- Moving half of a spring hinge that swings a satellite's antenna boom out 123° from its folded position along the wall, once in orbit.
- Datum: hinge axis y; in the open position the wall lies behind it.
- Fork: cheeks' inner faces at y = ±25, floor 19 behind the axis.
- Pin: 7.85 across, with flats 6 long at y = ±19, 3.4 from the axis. It must turn with this part, because it drives a damper.
- Spring: 20 across, between y = -13 and 13.
- Latch: a spring strip 10 wide and 0.8 thick, centred at y = 19. It lies 12 behind the axis, ends level with it, and can bend back 3. It must lock the boom open.
- Boom block: two M5 threads 28 from the axis, at y = ±17, on a face 16 to one side of it.
- Up to 5 N m when the boom stops. Runs dry in vacuum. One a year.

The leaf has to pivot, stop and lock, and I give each knuckle one of the last two jobs. It is milled from a 6061-T6 block, and its knuckles run on dry molybdenum disulphide.

Two knuckles, 11.8 wide, leave 26 between them for the spring and 0.2 of play at each cheek. One has a heel that lands flat on the fork's floor after 123°. At about 12.5 mm from the axis, 5 N m presses it with 400 N, only 5 MPa on its face.

The other has a cam of 15 mm radius. It bends the latch strip back by 3 during the swing, until the strip drops into a slot behind a step.

An M4 set screw in the heel's knuckle grips the pin on its flat, so pin and damper turn with the boom. The 6 mm plate has two 5.5 mm holes for the boom's screws.

The model, in build123d:

```python
"""Boom leaf."""

import math
from functools import cache
from build123d import *

def sin(degrees):
    return math.sin(math.radians(degrees))


def cos(degrees):
    return math.cos(math.radians(degrees))


def polar(radius, degrees):
    return radius * cos(degrees), radius * sin(degrees)


def both(*values):
    return [sign * v for v in values for sign in (-1, 1)]


def grid(xs, ys):
    return [(x, y) for x in xs for y in ys]


def turn(point, degrees):
    return point[0] * cos(degrees) - point[1] * sin(degrees), point[0] * sin(degrees) + point[1] * cos(degrees)


CLEAR = {2.5: 2.9, 3: 3.4, 4: 4.5, 5: 5.5, 6: 6.6, 8: 9}
SET_SCREW = (4, 8, 2)
HINGE_OFF = 25
FORK_BASE = 6
FORK_GAP = 25
KNUCKLE_R, KNUCKLE_IN, SIDE_PLAY, CAM_R = 12, 13, 0.2, 15
PIN_D = 8
LEAF_Z, LEAF_END, LEAF_HOLES, ROOT = (-16, -10), 38, both(17), 18
LATCH_Y = (KNUCKLE_IN + FORK_GAP) / 2
OPENING = {"wing": 90, "boom": 123, "cover": 100}
WING_BAR = 20
CUT = Mode.SUBTRACT
UP = (Align.CENTER, Align.CENTER, Align.MIN)
ACROSS_Y = Plane.ZX  # its points are (z, x), and it looks along +Y


def rods(d, z0, z1, points=((0, 0),), plane=Plane.XY, mode=Mode.ADD):
    with Locations(*(plane.location * Pos(x, y, min(z0, z1)) for x, y in points)):
        Cylinder(d / 2, abs(z1 - z0), align=UP, mode=mode)


def holes(d, z0, z1, points=((0, 0),), plane=Plane.XY):
    rods(d, z0, z1, points, plane, CUT)


def polygon(points, mode=Mode.ADD):
    area = sum(a[0] * b[1] - b[0] * a[1] for a, b in zip(points, [*points[1:], points[0]]))
    return Polygon(*(points if area > 0 else points[::-1]), align=None, mode=mode)


def windows(size, points, radius=5, mode=CUT):
    with Locations(*points):
        RectangleRounded(size[0], size[1], radius, mode=mode)


def corners_near(shape, points):
    return [shape.vertices().sort_by_distance((x, y, 0))[0] for x, y in points]


FORK_FLOOR = FORK_BASE - HINGE_OFF
SIDE_VIEW = Plane.XZ  # its points are (x, z), and it looks along -Y


def hinge_leaf(opening, slide=0):
    """The plate runs along X; the open hinge's wall faces opening - 90 degrees from X toward Z. One knuckle has the heel that stops it, the other the step behind which the latch drops."""
    low, top = LEAF_Z
    inside, out, swing, relief = KNUCKLE_IN + slide, FORK_GAP - SIDE_PLAY - slide, opening - 90, 1.7
    with BuildSketch() as knuckle:
        Circle(KNUCKLE_R)
        polygon([(0, 0), (0, low), (LEAF_END, low), (LEAF_END, top), (KNUCKLE_R, top), (KNUCKLE_R, 0)])
        polygon([(0, 0), polar(KNUCKLE_R, 270 - math.degrees(math.acos(-KNUCKLE_R / low))), (0, low)])
        fillet(corners_near(knuckle, [(KNUCKLE_R, top)]), 5)
    with BuildPart() as part:
        with BuildSketch(SIDE_VIEW.offset(inside)):
            add(knuckle.sketch)
            polygon([(0, 0), turn(polar(KNUCKLE_R, 145), swing), turn((FORK_FLOOR, -9), swing), turn((FORK_FLOOR, low), swing), (0, low)])
        extrude(amount=out - inside)
        with BuildSketch(SIDE_VIEW.offset(-out)):
            Circle(CAM_R)
            polygon([(0, 0), *(polar(2 * CAM_R, a) for a in (180 + swing, 135 + swing, 90, 45, 0))], Mode.INTERSECT)
            polygon([(KNUCKLE_R, -CAM_R), (2 * CAM_R, -CAM_R), (2 * CAM_R, CAM_R), (KNUCKLE_R, CAM_R)], CUT)
            add(knuckle.sketch)
            SlotCenterPoint(turn((-KNUCKLE_R - 1, -relief), swing), turn((0.8 - KNUCKLE_R, -relief), swing), 2 * relief, mode=CUT)
        extrude(amount=out - inside)
        with BuildSketch(Plane.XY.offset(low)):
            polygon([(0, -inside), (LEAF_END, -inside), (LEAF_END, inside), (0, inside)])
            windows((10, 2 * inside), [(0, 0)], 4.5)
        extrude(amount=top - low)
        holes(PIN_D, -FORK_GAP, FORK_GAP, plane=ACROSS_Y)
        holes(CLEAR[5], low, top, grid((ROOT + WING_BAR / 2,), LEAF_HOLES))
        holes(SET_SCREW[0], 0, KNUCKLE_R, [(0, -LATCH_Y)])
    return part.part


@cache
def make_boom_leaf():
    return hinge_leaf(OPENING["boom"])


result = make_boom_leaf()
```
